On top of a driverless truck's arch sits a small head, which houses the voice speaker and carries the navigation laser. You have its surrounding wall to design.

Measure from the head's centre and the arch's top. A lid of 156 x 190 mm lies on the wall, with its underside at 164 mm; laser and its cover add about 0.7 kg. At the bottom stands a tray with upright flanges left and right, outer faces at ±76.5 mm and 45 mm high. They hold M4 threads at 20 mm before and 70 mm behind the centre, 33 mm up.

The speaker faces forward, with its front 91 mm ahead of centre and its cone at 90 mm height. The voice has to be heard ahead and to both sides. The head must lift off for service. Dry halls, travel shocks, 300 a year.

With the lid, the wall carries little more than a kilogram, so thin sheet will do: 1.5 mm DC01, cut flat with all its openings and folded round into a box of 156 x 190 x 164 mm. The inside corner radius is 12 mm. The two ends meet in the middle of the back, where the welded seam shows least. It is coated together with the lid.

The inner side faces lie against the tray's flanges. Two 4.5 mm holes in each side meet the M4 threads, so four screws free the wall with its lid and the laser.

Sound leaves through upright slots of 8 x 44 mm, four in front and five in each side, 31 mm apart. They are centred 96 mm up, close to the speaker's cone, and begin at 74 mm, well above flanges and screws. Between them 23 mm of sheet remains, which keeps the wall stiff.

The part in CadQuery (millimetres):

```python
"""Head wrap."""

import cadquery as cq

HEAD, HEAD_H, HEAD_T, HEAD_R = (156, 190), 164, 1.5, 12
HEAD_SCREW_Y, HEAD_SCREW_Z = (-20, 70), 33
SLOT_W, SLOT_H, SLOT_Z, SLOT_PITCH = 8, 44, 96, 31
CLEAR = {3: 3.4, 4: 4.5, 5: 5.5, 6: 6.6, 8: 9, 10: 11, 12: 13.5}

x, y = HEAD[0] / 2, HEAD[1] / 2

# Bent sheet, with a narrow seam in the middle of the +Y wall
inside = (
    cq.Workplane("XY")
    .rect(2 * (x - HEAD_T), 2 * (y - HEAD_T))
    .extrude(HEAD_H)
    .edges("|Z")
    .fillet(HEAD_R)
)
seam = cq.Workplane("XY").center(0, y).rect(2 * 0.2, 4 * HEAD_T).extrude(HEAD_H)
wrap = (
    cq.Workplane("XY")
    .rect(*HEAD)
    .extrude(HEAD_H)
    .edges("|Z")
    .fillet(HEAD_R + HEAD_T)
    .cut(inside)
    .cut(seam)
)

# Vent slots in the -Y wall and in both side walls
for face, count, both in (("XZ", 4, False), ("YZ", 5, True)):
    slots = (
        cq.Workplane(face)
        .center(0, SLOT_Z)
        .rarray(SLOT_PITCH, 1, count, 1)
        .slot2D(SLOT_H, SLOT_W, 90)
        .extrude(y + 1, both=both)
    )
    wrap = wrap.cut(slots)

# Screw holes through both side walls
screws = (
    cq.Workplane("YZ")
    .pushPoints([(at, HEAD_SCREW_Z) for at in HEAD_SCREW_Y])
    .circle(CLEAR[4] / 2)
    .extrude(x + 1, both=True)
)
wrap = wrap.cut(screws)

result = wrap
```
